Two taper roller bearings share one pin in each rod pivot of a robot arm. Something must fix the distance between their inner rings.

- Pin: 25 mm.
- Inner rings: 4 mm apart, their facing ends 34 across.
- Around them: a housing lip with a 40 mm bore that does not turn with the pin.
- An M20 × 1.5 nut at 150 N·m clamps the whole stack.
- The rollers must keep a preload of about 2 kN, set for each pivot at assembly; their static rating is about 33 kN.
- Runs in grease; two per robot, 800 a year.

At 150 N·m the nut clamps with about 150 / (0.2 × 0.020) = 37.5 kN, more than the rollers' static rating. The ring must therefore carry that force from one inner ring to the other, and only its length may decide the preload.

It is a plain ring, 30 outside, 25.1 inside and 4 long. The 212 mm² section sees 177 MPa, which C45 steel bears; it shortens by only some 3 µm. The outside stays within the inner rings' 34 mm ends and 5 clear of the housing lip. The bore slides over the pin with about 0.1 of play.

Turning and parting off give the blank, 5 long: the 4 is nominal, and the bearings' width tolerances can widen the gap by over half a millimetre. A ring too short would leave the nut's force on the rollers. So for each pivot the two bearings are pressed together in their housing with 2 kN and turned; the height over both inner rings, less their own widths, is the gap without the pin. The pin is a press fit and swells the inner rings: 0.012 of interference becomes 0.012 × 25 / 37 = 0.008 on their 37 mm races, and 0.008 / tan 16° = 0.028 along the pin for the two bearings. That is more than the some 0.02 they give under 2 kN, and would over double the preload. So each ring is ground to its gap plus this swelling, worked out from the interference measured at its own pivot. Both faces are ground, since they set the preload and must be parallel.

The model, in CadQuery:

```python
"""Pivot spacer."""

import cadquery as cq

PIVOT_SHOULDER = (38, 42)
ROD_PIN_D = 25
PIVOT_SPACER = (30, ROD_PIN_D + 0.1, PIVOT_SHOULDER[1] - PIVOT_SHOULDER[0])  # it takes the nut's clamp from cone to cone, and is ground to set the preload


def ring(d, bore, height):
    return cq.Workplane("XY").circle(d / 2).circle(bore / 2).extrude(height)


result = ring(*PIVOT_SPACER)
```
